This rocker turns the rise of a hand wheel into a fine feed of a plane's blade. Everything is measured from its 3 mm cross pin, which sits in a slot 1.8 mm wide with its floor 5.4 mm below the pin. The blade's underside passes 9.5 mm above the pin, measured square to it, and slopes up at 20° toward the wheel. It has cross grooves 1.75 mm wide and 1.2 mm deep. The wheel is 23 mm across with a 3 mm rim and a ring sunk 0.6 mm into its top, from 5.5 to 9.3 mm off its centre, on an upright axis 32.7 mm behind the pin. Its rim's middle travels from 2 to 12.4 mm above the pin, and that must move the blade at least 4 mm and end at firm stops. The blade can push back with 141 N. We need 20,000 a year.

The ratio comes first. A tooth 10 mm from the pin and a fork at a mean 22.7 mm swing 13° each way, which moves the blade 2 × 10 × sin 13° = 4.5 mm before play. A nose and a heel on the lower edge meet the slot's floor as stops.

The tooth's neck is 1.5 mm square and loaded 1.2 mm above its root: 141 × 1.2 / 0.56 = 300 MPa. Mild steel could take a set, so I blank the lever from 1.5 mm C45 strip, ream its hole, harden and temper it, and blacken it.

Tooth and fork run as blanked, to ±0.05 mm, so they need real play. The tooth's end is round, 1.6 mm across, and keeps about 0.15 mm in the groove as it tilts. The fork's gap is 3.2 mm, with a crowned lower prong that stays close to the rim through the swing. With the wheel low, the upper prong's tip dips into the ring sunk in the wheel's top; on a flat top the fork would jam.

CAD program (OpenSCAD, mm):

```openscad
// Depth lever.

$fn = 96;

BED_ANGLE = 20;
STRIP = 1.5;
PIVOT_D = 3;
PIVOT_PLAY = 0.07;

// a round tooth, blanked to +-0.05, keeps its play in the groove at every tilt
TOOTH_ARM = 10;
TOOTH_D = 1.6;
TOOTH_TIP = 10.5;
TOOTH_NECK = 1.5;
TOOTH_ROOT = 8.8;

// from the pin; the gap is blanked to +-0.05
FORK_Z = 7.2;
FORK_GAP = 3.2;
FORK_TIP = -25.3;
FORK_CROWN = -23;
FORK_ROOT = -19;

// the lower prong is crowned, so that the fork hugs the rim at every tilt
PRONG_W = 2.5;
PRONG_SLOPE = 4;
CROWN_R = 3;
CROWN_SLOPE = 22;

// the nose and heel are its stops
LEVER_NOSE = 7.4;
LEVER_FOOT = 4;
LEVER_HEEL = -16;
LEVER_RISE = 1.85;


function unit(v) = v / norm(v);

// The arc of a radius that rounds corner p between its neighbours a and b.
function fillet(a, p, b, radius) =
    let (
        from = unit(p - a),
        to = unit(b - p),
        turn = atan2(cross(from, to), from * to),
        centre = p + unit(to - from) * radius / cos(turn / 2),
        start = atan2(from[1], from[0]) - sign(turn) * 90,
        steps = ceil($fn * abs(turn) / 360)
    )
    [for (i = [0 : steps])
        let (angle = start + turn * i / steps)
        centre + radius * [cos(angle), sin(angle)]];

// An outline from corners [x, y, radius].
module rounded(corners) {
    n = len(corners);
    points = [for (c = corners) [c[0], c[1]]];
    polygon([
        for (i = [0 : n - 1])
            each corners[i][2] > 0
                ? fillet(points[(i + n - 1) % n], points[i], points[(i + 1) % n], corners[i][2])
                : [points[i]]
    ]);
}

// The depth lever about its pin, in the middle of its swing and seen from the near side: nose, tooth, fork and heel.
module depth_lever() {
    function tooth(across, out, radius) = [
        across * cos(BED_ANGLE) + out * sin(BED_ANGLE),
        out * cos(BED_ANGLE) - across * sin(BED_ANGLE),
        radius
    ];
    function upper(x) = FORK_Z + FORK_GAP / 2 + (x - FORK_CROWN) * tan(PRONG_SLOPE);
    function lower(x) = FORK_Z - FORK_GAP / 2 - CROWN_R + CROWN_R / cos(CROWN_SLOPE)
        - abs(x - FORK_CROWN) * tan(CROWN_SLOPE);
    neck = TOOTH_NECK / 2;

    linear_extrude(STRIP)
        difference() {
            union() {
                rounded([
                    [LEVER_NOSE, -LEVER_FOOT, 1],
                    [LEVER_NOSE, 3, 2],
                    tooth(neck, TOOTH_ROOT, 1.2),
                    tooth(neck, TOOTH_ARM, 0),
                    tooth(-neck, TOOTH_ARM, 0),
                    tooth(-neck, TOOTH_ROOT, 0.8),
                    [FORK_TIP, upper(FORK_ROOT) + PRONG_W + 0.7, 1.5],
                    [FORK_TIP, upper(FORK_TIP), 1],
                    [FORK_ROOT, upper(FORK_ROOT), 1],
                    [FORK_ROOT, lower(FORK_ROOT), 1],
                    [FORK_CROWN, lower(FORK_CROWN), CROWN_R],
                    [FORK_TIP, lower(FORK_TIP), 1],
                    [FORK_TIP, lower(FORK_TIP) - PRONG_W, 1.5],
                    [LEVER_HEEL, -LEVER_RISE, 4],
                    [-3, -LEVER_FOOT, 4]
                ]);
                rotate(-BED_ANGLE)
                    intersection() {
                        translate([0, TOOTH_ARM]) circle(d = TOOTH_D);
                        square([TOOTH_ARM, 2 * TOOTH_TIP], center = true);
                    }
            }
            circle(d = PIVOT_D + PIVOT_PLAY);
        }
}

depth_lever();
```
